- When a stone pushes a steel track up between its rollers, this block has to catch the links before their guide horns strike the frame.
- It hangs under a steel frame tube 50 wide along the track, in the track's middle. The tube's flat underside is the datum.
- The links' inner faces normally run 49 below the datum. Their horns stand 21 high on those faces, in two rows with 57 free between them.
- In the middle, at each hinge, the links have a window 16 wide and 26 long.
- The horns must stay at least 3 clear of the tube.
- Load: up to 4.5 kN upward, while the links slide past in either direction.
- Mud and grit; no lubrication.
- 600 a year.

The horns are 21 high and need at least 3 to spare, so the block hangs 26 deep: it meets the links while the horns are still 5 below the tube.

Its 25 mm width passes between the horn rows with 16 on each side. It also covers the 16 mm window with 4.5 on each side, so it beds on the links beside the opening.

Links arrive from both ends, so the outline is symmetrical. It is 100 long at the top, with a ramp of about 38 degrees at each end. Rounds of 20 lead from the ramps into a flat sole about 30 long, which is longer than a window.

The whole shape lies in one plane. It is laser cut from 25 mm S355 plate and welded to the tube, with no machining.

CAD program (CadQuery, mm):

```python
"""Track skid. Hangs from y = 0, with a ramp at each end."""

import cadquery as cq

HORN_H = 21
SKID_L, SKID_SOLE, SKID_T, SKID_NOSE, SKID_R = 100, 44, 25, 4, 20  # between the horns, under each end of a cross member
SKID_H = HORN_H + 5  # a stone lifts the links against the skid while their horns are still 5 below the cross member

right = [(SKID_SOLE / 2, -SKID_H), (SKID_L / 2, -SKID_NOSE), (SKID_L / 2, 0)]
skid = (
    cq.Workplane("XY")
    .polyline(right + [(-x, y) for x, y in right[::-1]])
    .close()
    .extrude(SKID_T)
    .edges("|Z")
    .edges("<Y")
    .fillet(SKID_R)
)

result = skid
```
